- The back panel of an exoskeleton's vest. It passes the reaction of the hip drives to the wearer's trunk.
- Datum: middle of the lower hem; x to the left, z up the panel.
- A metal carrier lies behind it, with M4 bolts at (±78, 114) and (±78, 268). It presses forward or pulls back with up to 250 N. The bolts' washers and heads stand 3.2 mm forward of the panel, each in the 13 mm hole of a foam pad, 48 mm square and 5 mm thick, which is glued to the panel and keeps them off the wearer.
- Screw heads and ends on the carrier stand up to 2.2 mm forward and must not touch the wearer. They are up to 7.6 mm wide, at (−10, 88), (38, 88), (−58, 176), (−58, 194), (−18, 176), (−18, 194), (25, 222), (−15, 258), (3, 258), and at x 0 every 20 mm from z 110 to 230.
- Shoulder straps: 60 mm wide, centred at x ±72, z 318.
- Trunk: 320 mm wide. The front panel's sides end about 140 mm forward of the back and must be overlapped.
- Five a year.

A soft panel must spread 250 N and hide the screws, so I use 3 mm padded nylon, cut with sealed edges and formed round the trunk. At 2.2 mm the heads sink into its thickness, through sixteen 9 mm holes. The four carrier bolts get 4.5 mm holes and clamp the cloth.

The flat back is 216 mm wide. On each side the panel turns on a 52 mm inside radius and runs 125 mm forward. It thus reaches about 180 mm from the back and laps the front panel by about 40 mm.

These wings are only 165 mm high, which leaves the arms free, and their free corners are rounded to 22 mm. Above them the panel is 204 mm wide and rises to 318 mm.

Its top edge is scooped for the neck by 18 mm. The lands left beside the scoop, from about x 42 to 102, are as wide as the shoulder straps sewn there.

CAD program (build123d, mm):

```python
"""Vest back. In the solid y runs up the panel, as z does in the brief, and z points forward from the panel's rear face.
In the constants' names Y runs to the left, as x does in the brief, and Z up."""

import math
from build123d import *

def polar(radius, angle, about=(0, 0)):
    return about[0] + radius * math.cos(math.radians(angle)), about[1] + radius * math.sin(math.radians(angle))


CLEAR = {3: 3.4, 4: 4.5, 5: 5.5, 6: 6.6}
SPINE_VEST = (130, 170, 210)
SPINE_STEP = 20  # the carrier's row of holes sets the vest one step higher or lower on the metal spine behind it
SPINE_HOLES = range(SPINE_VEST[0] - SPINE_STEP, SPINE_VEST[-1] + SPINE_STEP + 1, SPINE_STEP)
JUNCTION_SCREW = 9
VEST_T = 3
VEST_SIDE = 163
VEST_BACK_H = 318
VEST_BACK_FLAT = 108
VEST_BACK_WING = (125, 165)
CARRIER_Y, CARRIER_Z = 78, (114, 268)
CARRIER_BOLTS = [(side * CARRIER_Y, z) for side in (-1, 1) for z in CARRIER_Z]
MANIFOLD_Z = 111
TANK_Y = 59
MANIFOLD_SCREWS, MANIFOLD_SCREW_DROP = (-10, 38), 23
TANK_CLIP_OFFSET = 34
TANK_SCREW = (TANK_Y - TANK_CLIP_OFFSET, 222)
REGULATOR_Y = -58
DUMP_Y = -18
UNIT_Z = 185
UNIT_SCREW = 9
PACK_JUNCTION = (-6, 258)


def outline(discs, plane=Plane.XZ):
    """A plate's outline, drawn anticlockwise round discs (x, z, radius); a negative radius is a hollow corner."""
    sides = []
    for (x0, z0, r0), (x1, z1, r1) in zip(discs, discs[1:] + discs[:1]):
        out = math.degrees(math.atan2(z1 - z0, x1 - x0) - math.acos((r0 - r1) / math.hypot(x1 - x0, z1 - z0)))
        sides.append((polar(r0, out, (x0, z0)), polar(r1, out, (x1, z1)), polar(1, out + 90)))
    with BuildSketch(plane) as sketch:
        with BuildLine():
            for (start, end, way), following in zip(sides, sides[1:] + sides[:1]):
                Line(start, end)
                TangentArc(end, following[0], tangent=way)
        make_face()
    return sketch.sketch


def strip(thick, ahead, behind=None, start=0, plane=Plane.XZ):
    """Section of a bent strip that lies on the x axis. From start it runs ahead, and behind (the same, if left out),
    by straights (a length) and bends (inside radius, degrees upward)."""
    with BuildSketch(plane) as sketch:
        with BuildLine():
            for way, path in ((1, ahead), (-1, ahead if behind is None else behind)):
                low, high, heading = Vector(start, 0), Vector(start, thick), Vector(way, 0)
                for step in path:
                    if isinstance(step, tuple):
                        radius, angle = step
                        up = (high - low) / thick
                        centre = high + up * radius if angle > 0 else low - up * radius
                        ends = [centre + (p - centre).rotate(Axis.Z, way * angle) for p in (low, high)]
                        for p, q in zip((low, high), ends):
                            TangentArc(p, q, tangent=heading)
                        heading = heading.rotate(Axis.Z, way * angle)
                    else:
                        ends = [p + heading * step for p in (low, high)]
                        for p, q in zip((low, high), ends):
                            Line(p, q)
                    low, high = ends
                Line(low, high)
        make_face()
    return sketch.sketch


def holes(diameter, places, plane=Plane.XZ):
    with BuildSketch(plane) as sketch:
        with Locations(*places):
            Circle(diameter / 2)
    return sketch.sketch


def junction_screws(at=(0, 0)):
    return [(at[0] + side * JUNCTION_SCREW, at[1]) for side in (-1, 1)]


def corners(x0, x1, z0, z1, radius):
    return [(x0 + radius, z0 + radius, radius), (x1 - radius, z0 + radius, radius), (x1 - radius, z1 - radius, radius), (x0 + radius, z1 - radius, radius)]


def vest_panel(flat, radius, wing, height, top, openings):
    """A padded panel with two wings that go round the wearer's sides; top is the outline above the wings."""
    with BuildPart() as panel:
        extrude(strip(VEST_T, [flat, (radius - VEST_T, 90), wing[0]]), wing[1], dir=(0, 1, 0))
        fillet(panel.edges().filter_by(Axis.X).group_by(Axis.Z)[-1], 22)
        extrude(outline([(x, height + y, r) for x, y, r in top] + corners(6 - flat, flat - 6, 10, height, 2)[:2], Plane.XY), VEST_T, dir=(0, 0, 1))
        for diameter, places in openings:
            extrude(holes(diameter, places, Plane.XY), VEST_T, mode=Mode.SUBTRACT)
    return panel.part


def pack_screws():
    """Where the air supply's units are screwed to their carrier."""
    return ([(y, MANIFOLD_Z - MANIFOLD_SCREW_DROP) for y in MANIFOLD_SCREWS]
            + [(y, UNIT_Z + side * UNIT_SCREW) for y in (REGULATOR_Y, DUMP_Y) for side in (-1, 1)])


def carrier_screws():
    return pack_screws() + [TANK_SCREW] + [(0, z) for z in SPINE_HOLES]


edge = VEST_BACK_FLAT - 6
top = [(edge - 8, -8, 8), (42, -8, 8), (0, 22, -40), (-42, -8, 8), (8 - edge, -8, 8)]

result = vest_panel(VEST_BACK_FLAT, VEST_SIDE - VEST_BACK_FLAT, VEST_BACK_WING, VEST_BACK_H, top,
                  [(CLEAR[4], CARRIER_BOLTS), (9, carrier_screws() + junction_screws(PACK_JUNCTION))])
```
